A toy camera head is made of two shells that close round the pins of a yoke, and this is the rear one. The joint is the plane through the pins' axis. There the front shell is 15.7 mm wide along the pins and 11.6 high with 2.2 mm corners, and has two 2.2 mm holes, 3 mm deep, on the middle line at 3.7 mm above and below the axis.

The yoke's cheeks are 16 mm apart. Each carries a ribbed pin for a 3 mm hole, 3 mm long, pointing inward. Its cross bar is 7.5 mm below the axis and about 4.3 mm wide. The head must nod at least 20 degrees each way, stay where a child leaves it, and snap together by hand without glue; there is nothing inside. 100,000 a year.

The shell takes the front one's outline, 15.7 x 11.6 mm, which leaves 0.15 mm to each cheek. It is 9.5 mm deep. When it nods, its underside comes down on the yoke's bar at 5.8 / cos a + 2.15 tan a = 7.5, which gives 26 degrees, so the height leaves enough swing.

Each side wall has half of a 3 mm hole at the joint. Closed against the front shell, the two halves grip the yoke's ribbed pins, and that friction holds the pose.

Two pegs for the 2.2 mm holes, 2.7 mm long and with crush ribs, hold the shells together. They stand on posts that run through to the back wall, so pressing on the back pushes straight on the pegs. The posts are kept to 2.8 mm at the joint, just over the pegs, but that is still two and a half times the walls. They also run into the top and bottom walls, where the plastic is 3.5 mm thick from the post's inner side to the outside. Sink marks will show there and on the back; they cost looks, not hold.

It is ABS with 1.1 mm walls, parted at the rim and drawn off one core. The rear edge is rounded by 1 mm.

The model, in build123d:

```python
"""Camera back."""

import math
from build123d import *

def bearing(a, b):
    return math.degrees(math.atan2(b[1] - a[1], b[0] - a[0]))


FIRM = 1.1
DRAFT = 0.6
PEG_PLAY, RIB_GRIP = 0.06, 0.1  # what the child presses: its core is so much under its hole, and the lands of four crush ribs so much over it
CRUSH_H, CRUSH_W, RIB_L = (PEG_PLAY + RIB_GRIP) / 2, 0.15, 1.5  # a rib's height, its land, and the length that it grips over: about 20 N a peg, in or out
LEAD_IN = 0.3
PEG = 3.0
PEG_L = 2.2
CAMERA_W, CAMERA_H, CAMERA_L, CAMERA_R = 15.7, 11.6, 9.5, 2.2  # each shell's length
CAMERA_PINS, CAMERA_PIN_D = [(0, -3.7), (0, 3.7)], 2.2
ADD, CUT, KEEP = Mode.ADD, Mode.SUBTRACT, Mode.INTERSECT
ORIGIN = [(0, 0)]


def level(z):
    return Plane.XY.offset(z)


def outline(points, radius=0, inset=0):
    with BuildSketch() as sketch:
        Polygon(*points, align=None)
        if inset:
            offset(amount=-inset, kind=Kind.INTERSECTION)
        if radius:
            fillet(sketch.vertices(), radius)
    return sketch.sketch


def mirrored(half):
    """An outline from its half on the +y side."""
    return [*half, *((x, -y) for x, y in reversed(half) if y)]


def discs(d, at=ORIGIN):
    with BuildSketch() as sketch:
        with Locations(*at):
            Circle(d / 2)
    return sketch.sketch


def slabs(length, width, at=ORIGIN, radius=0):
    with BuildSketch() as sketch:
        with Locations(*at):
            if radius:
                RectangleRounded(length, width, radius)
            else:
                Rectangle(length, width)
    return sketch.sketch


def pad(plane, sketch, height, draft=0, mode=ADD, blend=0):
    """Extrudes from the plane, backward if the height is negative, narrows by the draft, and rounds the far edge."""
    solid = extrude(sketch, amount=abs(height), taper=draft, mode=Mode.PRIVATE)
    if blend:
        solid = solid.fillet(blend, solid.edges().group_by(Axis.Z)[-1])
    add(plane * (solid if height > 0 else solid.mirror(Plane.XY)), mode=mode)


def turned(plane, profile, at=ORIGIN, mode=ADD):
    """Revolves a profile of (radius, height) about the plane's normal at each place."""
    solid = revolve(Plane.XZ * (outline(profile) if isinstance(profile, list) else profile), Axis.Z, mode=Mode.PRIVATE)
    add([plane * Pos(*place) * solid for place in at], mode=mode)


def crush_rib(way=1, spare=0, land=CRUSH_W):
    """The section of a rib that stands on x = 0 and points along x; spare is height that is trimmed off afterwards."""
    half = [(-2 * CRUSH_H, land), (CRUSH_H + spare, land / 2)]
    return outline([(way * x, y) for x, y in mirrored(half)])


def rib_ring(d, way=1, count=4, start=0, land=CRUSH_W):
    """Crush ribs on a circle, pointing outward (1) or inward (-1); their lands lie on one circle."""
    with BuildSketch() as sketch:
        with PolarLocations(d / 2, count, start):
            add(crush_rib(way, CRUSH_H / 4, land))
        Circle(d / 2 + way * CRUSH_H, mode=KEEP if way > 0 else CUT)
    return sketch.sketch


def pegs(plane, hole, length, at=ORIGIN, root=0, grip=RIB_L, core=-PEG_PLAY, toward=None, land=CRUSH_W):
    """Pegs for a hole, with a lead-in. Their ribs grip over so much of its mouth; root is how far they start behind the plane, and core how much they are over the hole.
    Pegs for slots that point toward a centre have only the two ribs that bear on the flanks."""
    way, r, over = math.copysign(1, length), (hole + core) / 2, hole / 2 + RIB_GRIP
    end = min(abs(length) - LEAD_IN - 0.05, grip + 2 * LEAD_IN)
    count, start = (2, 90) if toward else (4, 0)
    with BuildPart() as peg:
        if grip:
            pad(level(-way * root), rib_ring(hole - PEG_PLAY, 1, count, start, land), way * (end + root))
            turned(level(0), [(0, -way * (root + 1)), (over, -way * (root + 1)), (over, way * (end - 0.45)), (r - CRUSH_H / 2, way * end), (0, way * end)], mode=KEEP)
        turned(level(0), [(0, -way * root), (r, -way * root), (r, length - way * LEAD_IN), (r - LEAD_IN, length), (0, length)])
    add([plane * Location(place, bearing(place, toward) if toward else 0) * peg.part for place in at])


def rod(a, b, d, mode=ADD):
    way = Vector(b) - Vector(a)
    extrude(Plane(a, z_dir=way) * discs(d), amount=way.length, mode=mode)


def camera_shell(post_wall):
    """Half the camera, from the plane of the yoke's pins along +z; x runs along the pins. Its two posts stand out from the dowels by post_wall."""
    with BuildPart() as room:
        pad(level(0), slabs(CAMERA_W - 2 * FIRM, CAMERA_H - 2 * FIRM, radius=CAMERA_R - FIRM), CAMERA_L - FIRM, DRAFT)
        turned(level(0), [(0, 0), (CAMERA_PIN_D / 2 + post_wall, 0), (CAMERA_PIN_D / 2 + post_wall + 0.15, CAMERA_L), (0, CAMERA_L)], CAMERA_PINS, CUT)
    with BuildPart() as shell:
        pad(level(0), slabs(CAMERA_W, CAMERA_H, radius=CAMERA_R), CAMERA_L, DRAFT)
        fillet(shell.edges().group_by(Axis.Z)[-1], 1)
        add(room.part, mode=CUT)
        rod((-CAMERA_W, 0, 0), (CAMERA_W, 0, 0), PEG, CUT)
    return shell.part


with BuildPart() as shell:
    add(camera_shell(0.3))
    pegs(level(0), CAMERA_PIN_D, -PEG_L - 0.5, CAMERA_PINS)

result = shell.part
```
